One push button starts and stops a pool robot, through the underside of its dry housing. Datum: outer face of the wall, on the hole's axis; + points inward.

- Hole 27.4 mm wide through a 4 mm wall.
- Inside, a clamp ring (23.6 mm inner, 29.6 mm outer diameter) stops at z = 5.6. Screw posts leave a space 33.3 mm across.
- The switch's plunger is at z = 6: 3.5 mm wide, 2.5 N, 0.25 mm stroke.
- 2.5 m of water must not press the switch; a thumb must, with less than 20 N.
- A green and a red lamp behind it must be seen from outside.
- It must seal the hole by itself and lie flush.
- 30,000 a year.

Key, spring and seal can be one piece of rubber. Silicone lets the lamps shine through and stays elastic in pool water; I take 60 Shore A and press it in a simple tool.

The plug fills the hole flush with the wall. Behind it a flange 33 mm wide and 2 mm thick lies on the inner face. The clamp stops 1.6 mm from that face, so it squeezes the flange by 0.4 mm, or 20%, and that is the seal.

The key is 16 mm wide and 4 mm thick, marked out by a groove 1 mm deep that the thumb can feel. A short stem reaches z = 5.5 and leaves 0.5 mm to the switch. Reckoned as a clamped disc, the key bulges by 0.1 to 0.3 mm at 2.5 m, so depth alone does not close the gap. A thumb should need about 14 N, to be tested on first samples.

The part in FreeCAD (millimetres):

```python
"""Button. A key of 60 Shore A silicone: 2.5 m of water bulges it less than its gap, a thumb clicks it with 14 N, and the lamps shine through it."""

import FreeCAD as App
import Part
from FreeCAD import Vector

FLOOR_Z = 14
CASE_WALL = 4
BUTTON_D = 27
KEY_D = 16
BUTTON_FLANGE = 33
BUTTON_BOARD_Z = 27
SWITCH_H = 7
KEY_T = 4
KEY_GAP = 0.5

key, rim, seat, tip = KEY_D / 2, BUTTON_D / 2, CASE_WALL, BUTTON_BOARD_Z - SWITCH_H - FLOOR_Z - KEY_GAP
points = [(0, 0), (key, 0), (key, 1), (key + 1.5, 1), (key + 1.5, 0), (rim, 0), (rim + 0.15, seat), (BUTTON_FLANGE / 2, seat), (BUTTON_FLANGE / 2, seat + 2),
          (key + 1.5, seat + 2), (key + 1.3, KEY_T), (2.5, KEY_T), (2, tip), (0, tip), (0, 0)]
profile = Part.Face(Part.makePolygon([Vector(x, 0, z) for x, z in points]))
button = Part.makeSolid(profile.revolve(Vector(0, 0, 0), Vector(0, 0, 1), 360).Shells[0])

result = button
Part.show(result)
```
